- A hand lever that pulls a hose adapter into its cap. Two per cap, 100,000 a year.
- Datum: the pivot's centre; "out" is away from the cap's axis, "up" toward its mouth.
- Turns on a 5.45 mm pin between ears 12.6 mm apart.
- Adapter groove: 11.1 mm radius, centred 1.35 mm out and about 2.1 mm up when clamped; it curves round the cap's axis. The lever must pass its tightest point before it stops.
- Shut stop: a flat leaning in 7° toward the closed end, 1.3 mm out at 20.5 mm down.
- Open stop, for the back of the neck: a flat facing down, which rises outward at 41° from 3.5 mm out and 9.6 mm up.
- Swings 119° to open, then must leave the bore clear; the bore's wall is 4.2 mm in.
- A 1.6 mm wire in 3 mm holes, 6.6 mm out and 1.6 mm up, must block opening before the tight point.
- The free end takes a ring of two 2 mm wires side by side, 4.05 mm wide.
- Loads: 1,450 N at the groove, 100 N by hand at the free end.
- Wet, with fertiliser.

A straight lobe meets a round groove almost at a point, under 1,450 N and in fertiliser. That calls for metal, and stainless steel 304 resists the liquid. Investment casting gives the cam, step and handle in one piece; only the 5.6 mm pivot hole is drilled.

The lobe has a 6.3 mm radius, thrown 2.4 mm off the pivot. It passes its high point 12° before the shut stop. A step on the head then lies 0.1 mm under the locking wire. With the wire's play in its holes the arm lifts 7°, still 5° short of the high point.

The handle reaches 57.5 mm from the pivot. Its T section has a 12 x 1.5 mm flange for the palm and a 3.4 mm web. At its root, 100 N x 42 mm / 33 mm³ = about 125 MPa. A 4.4 mm eye passes both wires of the ring.

The part in CadQuery (millimetres):

```python
"""Cam arm, drawn 7 degrees short of shut: the pivot is the origin, x points out and z up."""

import math
import cadquery as cq

ARM_W, WEB_T = 12, 3.4
CAM_R, CAM_THROW, CAM_ANGLE = 6.3, 2.4, 231  # shuts 12 degrees past the lobe's high point
STEP, STEP_ANGLE, STEP_FOOT_Z = (7.5, 1.6), 29, -6.5  # shut, the step lies 0.1 under the locking wire
PIVOT_D, FLANGE_T, ARM_EDGE = 5.6, 1.5, 0.5
BACK_X, WEB_X, BOSS_X = 10.5, 3.8, -0.3
THROAT_Z, KNEE_Z, BOSS_Z, HEEL_Z, TIP = -11.5, -15.3, -41.8, -50.8, (0.5, -57.5)
SHOULDER = ((0, -10.7), (6, -12.5))  # the curve on which the head's full width ends
EYE, EYE_D = (4.2, -48), 4.4
WEB_BLEND, BOSS_BLEND, KNEE_R, HEEL_R = 3.2, 1.2, 6, 3


def polar(radius, angle):
    return cq.Vector(radius * math.cos(math.radians(angle)), radius * math.sin(math.radians(angle)))


def flanks(outline, blend):
    """The hollows in both sides of the handle, down to the web."""
    hollow = outline.extrude(ARM_W).faces(">Y").edges().fillet(blend)
    return hollow.union(hollow.mirror("XZ"))


cam = polar(CAM_THROW, CAM_ANGLE)
knee, heel, tip = cq.Vector(BACK_X, KNEE_Z), cq.Vector(BACK_X, HEEL_Z), cq.Vector(*TIP)
throat, notch, boss = cq.Vector(WEB_X, THROAT_Z), cq.Vector(WEB_X, BOSS_Z), cq.Vector(BOSS_X, EYE[1])
bent = (tip - heel).normalized()
lip = tip + cq.Vector(bent.y, -bent.x) * FLANGE_T
under = BACK_X - FLANGE_T
step, foot = cq.Vector(*STEP), cq.Vector(STEP[0], STEP_FOOT_Z)
nape = cam + polar(CAM_R, STEP_ANGLE)
neck = throat - cam
chin = cam + polar(CAM_R, math.degrees(math.atan2(neck.y, neck.x) - math.acos(CAM_R / neck.Length)))

tail = [lip + bent * ((under - lip.x) / bent.x), lip + bent * 10]
handle = (
    cq.Workplane("XZ", origin=(0, -WEB_T / 2, 0))
    .moveTo(*SHOULDER[0])
    .threePointArc(SHOULDER[1], (under, KNEE_Z - 0.5))
    .polyline([*tail, (tail[1].x, SHOULDER[0][1])], includeCurrent=True)
    .close()
)
eye = (
    cq.Workplane("XZ", origin=(0, -WEB_T / 2, 0))
    .polyline([
        (under - WEB_BLEND - 1, BOSS_Z + 1),
        (under, BOSS_Z - WEB_BLEND),
        *tail,
        (tail[1].x, BOSS_Z + 1),
    ])
    .close()
)
hollows = [flanks(handle, WEB_BLEND), flanks(eye, BOSS_BLEND)]

# Side outline: cam head with its step, neck, handle and inward-bent tip
arm = (
    cq.Workplane("XZ", origin=(0, ARM_W / 2, 0))
    .moveTo(nape.x, nape.y)
    .threePointArc(cam - cq.Vector(CAM_R, 0), chin)
    .polyline([throat, notch, boss, lip, tip, heel, knee, foot, step], includeCurrent=True)
    .close()
    .extrude(ARM_W)
)
for corners, r in (([knee, notch], KNEE_R), ([throat, heel, boss, foot], HEEL_R), ([tip, lip, step, nape], ARM_EDGE + 0.2)):
    uprights = arm.edges("|Y")
    edges = [uprights.edges(cq.selectors.NearestToPointSelector((c.x, 0, c.y))).val() for c in corners]
    arm = arm.newObject(edges).fillet(r)
arm = arm.faces("|Y").edges().fillet(ARM_EDGE)

# Hollow flanks leave a T section, and a flat boss round the eye
for hollow in hollows:
    arm = arm.cut(hollow)
arm = arm.cut(cq.Workplane("XZ").circle(PIVOT_D / 2).extrude(ARM_W, both=True))
arm = arm.cut(cq.Workplane("XZ").moveTo(*EYE).circle(EYE_D / 2).extrude(ARM_W, both=True))

result = arm
```
